A camera robot's floor track has two parallel beams, joined by cross tubes and steadied by outriggers. This part ends each of those tubes and holds it to a beam.

- Beam side: four M8 threads at ±48 mm along the track and ±32.5 mm in height. Their centre is the datum.
- Tube: 70 wide, 50 high, 4 mm wall, square to the beam. Its centre lies 15 mm above the datum on cross members and 2.5 mm above it on outriggers.
- A 6 mm rib, 22 mm high, stands under the tube's middle.
- The beams' facing sides must end up 635 mm apart and parallel, since they carry guide rails.
- Load to design for: 5.7 kN upward at an outrigger's foot, 344 mm from the beam. This is half the loaded rig's weight.
- Indoors; 480 a year.

The foot's load bends the joint with 5.7 × 0.344 = 2.0 kN m. The plate pivots on its top edge, 77.5 mm above the lower screws, so each of those pulls about 13 kN. That bends the plate over the 16 mm between tube corner and screw: about 270 MPa in 10 mm plate over a 46 mm strip. S355 takes it; mild steel of 235 MPa would yield.

The plate is 115 × 90 mm. The width leaves 6.5 mm between tube and screw head for the weld. The height holds the tube and its rib in both positions, so one part serves cross members and outriggers.

It is laser-cut with stock on its face and welded to the tube. Only then is it faced to 10 mm and drilled 9 mm, because welding pulls it out of true and these faces set the gauge.

CAD program (FreeCAD, mm):

```python
"""Tube flange."""

import FreeCAD as App
import Part
from FreeCAD import Vector

CLEARANCE = 9  # M8

GROOVE_Z = 32.5
FLANGE_W, FLANGE_H, FLANGE_T = 115, 90, 10

flange = Part.makeBox(FLANGE_W, FLANGE_H, FLANGE_T, Vector(-FLANGE_W / 2, -FLANGE_H / 2, 0))
corners = [e for e in flange.Edges if e.BoundBox.ZLength > FLANGE_T / 2]
flange = flange.makeFillet(4, corners)

# Cuts the clearance holes
holes = [
    Part.makeCylinder(CLEARANCE / 2, FLANGE_T + 1, Vector(x, y, -0.5))
    for x in (-48, 48)
    for y in (-GROOVE_Z, GROOVE_Z)
]
flange = flange.cut(holes)

result = flange
Part.show(result)
```
